- Drives a gripper's ball screw from a belt.
- Belt: 2GT profile, pitch 2 mm, 6 mm wide. Flanges on the motor's pulley already guide it sideways.
- Ratio: the motor's pulley has 24 teeth, and the screw must turn at 0.8 of the motor's speed.
- Shaft: 5 mm, 14 mm long from its shoulder, with a flat 2 mm from the axis that starts 5 mm from the shoulder.
- The belt's near edge runs 0.75 mm from the shoulder. A cover lies 15.7 mm from it.
- Torque 0.23 Nm, up to 1,200 rpm, both ways.
- The pulley must come off for service. No brass.

24 / 0.8 gives 30 teeth, which is 18.6 mm across the tips. Toothed bar with the 2GT profile can be bought in aluminium, so the pulley is sawn from 6061-T6 stock and turned; no teeth have to be cut.

The toothed part is 7.5 mm wide, 0.75 mm more than the belt on each side. It has no flanges, since the other pulley guides the belt. The hub is 12 mm, well below the 17 mm at the bottom of the grooves, so the belt slides off over it.

The whole pulley is 14 mm long and uses the full shaft. An M3 set screw sits 11 mm from the shoulder, clear of the belt and over the shaft's flat, so it can be loosened with the belt in place. The load is small: 0.23 Nm at a pitch radius of 9.55 mm is 24 N on the belt.

The part in build123d (millimetres):

```python
"""Screw pulley."""

import math
from build123d import *

BELT_PITCH = 2
BELT_LINE = 0.25
GROOVE_DEPTH, GROOVE_R, GROOVE_FLANK, TOOTH_R = 0.78, 0.6, 10, 0.15  # 2GT: the belt's teeth are 0.75 high and R0.555
SCREW_TEETH = 30
SHAFT_D = 5
PULLEY_W = 7.5
PULLEY_LENGTH = 14
HUB_D = 12
SET_SCREW_AT = 11
LEAD_IN = 0.3
ON_BASE = (Align.CENTER, Align.CENTER, Align.MIN)


def facing_up(sketch):
    return Sketch([face if face.normal_at().Z > 0 else -face for face in sketch.faces()])


def rounded_outline(corners):
    """A sketch through corners (x, y) or (x, y, radius)."""
    with BuildSketch() as sketch:
        with BuildLine():
            Polyline(*[c[:2] for c in corners], close=True)
        make_face()
        for x, y, radius in (c for c in corners if len(c) > 2 and c[2]):
            fillet(sketch.vertices().sort_by_distance((x, y, 0))[0], radius)
    return facing_up(sketch.sketch)


def turned(profile):
    """A solid of revolution about Z through (radius, z)."""
    with BuildPart() as part:
        with BuildSketch(Plane.XZ):
            add(rounded_outline(profile))
        revolve(axis=Axis.Z)
    return part.part


def seat(d, depth):
    """A flat-bottomed or through bore with its lead-in, down from z = 0."""
    return turned([(0, 0), (d / 2 + LEAD_IN, 0), (d / 2, -LEAD_IN), (d / 2, -depth), (0, -depth)])


def pulley_d(teeth):
    return round(teeth * BELT_PITCH / math.pi - 2 * BELT_LINE, 2)


def toothed_bar(teeth):
    """The section of 2GT pulley stock: round grooves with flanks that open to rounded tips, and a groove on +X."""
    tip, lean = pulley_d(teeth) / 2, math.radians(GROOVE_FLANK)
    centre = tip - GROOVE_DEPTH + GROOVE_R
    x, y = centre - GROOVE_R * math.sin(lean), GROOVE_R * math.cos(lean)
    with BuildSketch() as groove:
        with BuildLine():
            ThreePointArc((x, -y), (centre - GROOVE_R, 0), (x, y))
            Polyline((x, y), (x + 1, y + math.tan(lean)), (x + 1, -y - math.tan(lean)), (x, -y))
        make_face()
    with BuildSketch() as section:
        Circle(tip)
        with PolarLocations(0, teeth):
            add(facing_up(groove.sketch), mode=Mode.SUBTRACT)
        fillet([v for v in section.vertices() if math.hypot(v.X, v.Y) > tip - 0.01], TOOTH_R)
    return section.sketch


teeth = SCREW_TEETH
stub = 0

with BuildPart() as part:
    extrude(toothed_bar(teeth), PULLEY_W)
    with Locations((0, 0, -stub)):
        Cylinder(HUB_D / 2, PULLEY_LENGTH + stub, align=ON_BASE)
    chamfer(part.faces().sort_by(Axis.Z)[-1].edges(), LEAD_IN)
    with Locations(Pos(0, 0, -stub) * Rot(180, 0, 0)):
        add(seat(SHAFT_D, PULLEY_LENGTH + stub), mode=Mode.SUBTRACT)
    with Locations(Pos(0, 0, SET_SCREW_AT) * Rot(0, 90, 0)):
        Cylinder(1.5, HUB_D, align=ON_BASE, mode=Mode.SUBTRACT)

result = part.part
```
